In a tube bender, a carrier slides up and down in windows in two side plates. One of these parts on each end of the carrier keeps it from moving sideways; a year's build takes 600. Datum: the axis of the carrier's shaft.

- It sits on the carrier's end face, 68 mm high, which stands 0.3 mm proud of the side plate. Four M6 studs at ±18 mm across and ±26.5 mm up.
- The window is 53 mm wide; the part slides on the side plate beside it.
- It also keeps in a bearing of 52 mm outside diameter. The outer ring's face begins at 43.9 mm diameter. The inner ring, 33.3 mm across, turns and must not be touched.
- A tilting load pulls with up to 5.5 kN near the upper or lower edge.
- Room: bearing housings begin 60 mm to each side.

The carrier's end face already sets the 0.3 mm of sliding play, so a flat plate is enough. It is laser cut from 6 mm S355, deburred and blackened.

At 66 mm wide it overlaps the side plate by 6.5 mm on each side of the window. Its 68 mm height matches the carrier, which puts the reaction to tilting as far from the axis as the carrier allows.

The 35 mm centre hole clears the turning inner ring by 0.85 mm all round and still covers the outer ring. The four 6.6 mm holes fit the studs.

Under 5.5 kN, each side takes 2.75 kN at the window's edge, 8.5 mm from the stud line. Half the plate's height, less a stud hole, gives 27.4 x 6² / 6 = 164 mm³, so the bending stress is about 142 MPa.

The part in CadQuery (millimetres):

```python
"""Guide plate."""

import cadquery as cq

CLEAR = {6: 6.6, 8: 9, 10: 10.5}  # holes for screws
GUIDE_W, GUIDE_H, GUIDE_T, GUIDE_HOLE = 66, 68, 6, 35  # the hole clears the bearing's inner ring
STUD_X = 36
STUD_Z = 53
STUDS = [(i * STUD_X / 2, j * STUD_Z / 2) for i, j in ((1, 1), (-1, 1), (-1, -1), (1, -1))]

plate = (
    cq.Workplane("XY")
    .rect(GUIDE_W, GUIDE_H)
    .extrude(GUIDE_T)
    .edges("|Z")
    .fillet(1)
)
plate = plate.cut(cq.Workplane("XY").circle(GUIDE_HOLE / 2).extrude(GUIDE_T))
plate = plate.cut(cq.Workplane("XY").pushPoints(STUDS).circle(CLEAR[6] / 2).extrude(GUIDE_T))

result = plate
```
